Twelve times a year, a robot arm needs the rotating housing that joins its waist bearing to the deck carrying the arm. Heights count from the top face of the bearing's inner ring, 150 mm in bore and 162 mm outside, which this part must clamp down: below it is a hub with eight M5 threads on a 139 mm circle, whose 149.98 mm upstand ends at 3.85 mm, while above it a 217.98 mm deck, 10 mm thick, rests at 78 mm on six M6 on a 200 mm circle, at 68°, 113° and 158° to either side of front. A fixed ring, 172 mm in bore, stands round it up to 6 mm high, and the ring's screw heads up to 14 mm, their inner edges on a 193 mm circle. Inside, a fixed column and its lead keep within a 119 mm circle, a stop sweeps to a radius of 76 mm from 22 mm upward, and eight screw heads, 10 mm across, hang 6 mm below the deck, 72.5 mm to either side of the middle, 38 mm behind it and 10, 25 and 55 mm ahead. The arm tilts the joint with up to 250 Nm.

The load is tilt, so the part is a wide, thin-walled bowl: 224 mm outside, with a wall of about 4.5 mm near the deck. It is sand cast in A356 on a core with 1.5° of draft, and turned from both ends.

Below, a 160 mm rim bears on the inner ring. The face inside it lies at 4 mm, 0.15 mm above the hub, so the eight screws load the bearing and not the hub. At 250 Nm the worst one sees 4 × 250 / (8 × 0.139) = 0.9 kN.

The rim clears the fixed ring by 6 mm all round. From 8 mm, 2 mm above that ring, the neck is 186 mm across up to 18 mm high, which clears the fixed screw heads by 3.5 mm. Only above them does the bowl widen.

Six bosses grow out of the wall for the deck's M6 threads, 15 mm deep. They keep the middle open for the stop, and clear the screw heads under the deck by 6 mm. A 218 mm recess centres the deck.

The part in CadQuery (millimetres):

```python
"""Turning drum. z = 116 is the top face of the bearing's inner ring, from which the brief counts heights; x points to the front."""

import math
import cadquery as cq

LEAD = 0.5  # lead-in chamfer of bores, spigots and shaft ends
PITCH = {2.5: 0.45, 3: 0.5, 4: 0.7, 5: 0.8, 6: 1, 8: 1.25}
CLEARANCE = {2.5: 2.9, 3: 3.4, 4: 4.5, 5: 5.5, 6: 6.6, 8: 9}
DRILL_POINT = 140
RING_T = 6
RING_TOP = 122
WAIST_BEARING = (150, 180, 13)  # crossed roller RB15013
HUB_BORE, HUB_RIM, HUB_CIRCLE, HUB_TOP = 128, 160, 139, 120
DRUM_D, DRUM_Z, DRUM_WALL, DRUM_NECK, DRUM_SEAT = 224, (134, 204), 4.5, 186, 128
DECK_D, DECK_T, DECK_CIRCLE, DECK_ANGLES, DRUM_BOSS = 218, 10, 200, (68, 113, 158), 16
BEARING_TOP = RING_TOP - RING_T
DECK_BOTTOM = DRUM_Z[1] - DECK_T


def polar(radius, angle):
    return radius * math.cos(math.radians(angle)), radius * math.sin(math.radians(angle))


def belt(workplane, *circles):
    """An outline of tangents and arcs round circles (x, y, r), anticlockwise; a negative r is an inside corner, and 0 a sharp one."""
    following = circles[1:] + circles[:1]
    ways = [math.atan2(b[1] - a[1], b[0] - a[0]) - math.asin((b[2] - a[2]) / math.dist(a[:2], b[:2])) for a, b in zip(circles, following)]

    def touch(c, way):
        return c[0] + c[2] * math.sin(way), c[1] - c[2] * math.cos(way)

    outline = workplane.moveTo(*touch(circles[0], ways[-1]))
    for circle, after, come, go in zip(circles, following, ways[-1:] + ways, ways):
        if circle[2]:
            turn = (go - come) % math.tau if circle[2] > 0 else -((come - go) % math.tau)
            outline = outline.threePointArc(touch(circle, come + turn / 2), touch(circle, go))
        outline = outline.lineTo(*touch(after, go))
    return outline.close()


DECK_BOLTS = [polar(DECK_CIRCLE / 2, side * angle) for side in (1, -1) for angle in DECK_ANGLES]
DRUM_FLOOR = DRUM_Z[0] + DRUM_WALL
DRUM_SEAT_D = HUB_CIRCLE + 13


def drum_room():
    """The cast hollow, with 1.5 degrees of draft and a boss for each deck screw."""
    wall, floor, top = DRUM_D / 2 - DRUM_WALL, DRUM_FLOOR, DRUM_Z[1] + 10
    lean = math.tan(math.radians(1.5))
    rim = wall + (top - DECK_BOTTOM) * lean
    room = belt(
        cq.Workplane("XZ"),
        (0, DRUM_SEAT, 0),
        (DRUM_SEAT_D / 2, DRUM_SEAT, 0),
        (DRUM_SEAT_D / 2, DRUM_SEAT + 3.5, 0),
        (DRUM_NECK / 2 - 3, floor - 4, -4),
        (wall - (DECK_BOTTOM - floor - 5) * lean - 5, floor + 5, 5),
        (rim, top, 0),
        (0, top, 0),
    ).revolve(360, (0, 0), (0, 1))

    flank = [(DECK_CIRCLE / 2, -DRUM_BOSS / 2 - 6.5, -4), (DRUM_D / 2 - 7, -2 * DRUM_BOSS, 0), (DRUM_D / 2 + 2, -2 * DRUM_BOSS, 0)]
    boss = belt(
        cq.Workplane("XY", origin=(0, 0, DRUM_Z[0])),
        (DECK_CIRCLE / 2, 0, DRUM_BOSS / 2 + 1.5),
        *flank,
        *[(x, -y, r) for x, y, r in flank[::-1]],
    ).extrude(DECK_BOTTOM + 2 - DRUM_Z[0], taper=1.5)
    for side in (1, -1):
        for angle in DECK_ANGLES:
            room = room.cut(boss.rotate((0, 0, 0), (0, 0, 1), side * angle))
    return room


# The turned section, with its lead-ins
drum = (
    cq.Workplane("XZ")
    .polyline([
        (HUB_RIM / 2 - LEAD, BEARING_TOP),
        (HUB_RIM / 2, BEARING_TOP + LEAD),
        (HUB_RIM / 2, RING_TOP + 2),
        (DRUM_NECK / 2 - LEAD, RING_TOP + 2),
        (DRUM_NECK / 2, RING_TOP + 2 + LEAD),
        (DRUM_NECK / 2, DRUM_Z[0]),
        (DRUM_D / 2 - LEAD, DRUM_Z[0]),
        (DRUM_D / 2, DRUM_Z[0] + LEAD),
        (DRUM_D / 2, DRUM_Z[1] - LEAD),
        (DRUM_D / 2 - LEAD, DRUM_Z[1]),
        (DECK_D / 2 + LEAD, DRUM_Z[1]),
        (DECK_D / 2, DRUM_Z[1] - LEAD),
        (DECK_D / 2, DECK_BOTTOM),
        (HUB_BORE / 2, DECK_BOTTOM),
        (HUB_BORE / 2, HUB_TOP + LEAD),
        (HUB_BORE / 2 + LEAD, HUB_TOP),
        (WAIST_BEARING[0] / 2, HUB_TOP),
        (WAIST_BEARING[0] / 2, BEARING_TOP + LEAD),
        (WAIST_BEARING[0] / 2 + LEAD, BEARING_TOP),
    ])
    .close()
    .revolve(360, (0, 0), (0, 1))
    .cut(drum_room())
)

# Clearance holes for the hub's M5 screws
hub_holes = (
    cq.Workplane("XY", origin=(0, 0, HUB_TOP))
    .polarArray(HUB_CIRCLE / 2, 22.5, 360, 8)
    .circle(CLEARANCE[5] / 2)
    .extrude(DRUM_SEAT - HUB_TOP)
)
drum = drum.cut(hub_holes)

# Tapped M6 holes for the deck, 15 deep, with the pilot drill three pitches deeper
screw, depth = 6, 15
pilot, drilled = screw - PITCH[screw], depth + 3 * PITCH[screw]
point = pilot / 2 / math.tan(math.radians(DRILL_POINT / 2))
deck_hole = (
    cq.Workplane("XZ")
    .polyline([
        (0, 0),
        (0, -drilled - point),
        (pilot / 2, -drilled),
        (pilot / 2, -depth),
        (screw / 2, -depth),
        (screw / 2, 0),
    ])
    .close()
    .revolve(360, (0, 0), (0, 1))
)
for x, y in DECK_BOLTS:
    drum = drum.cut(deck_hole.translate((x, y, DECK_BOTTOM)))

result = drum
```
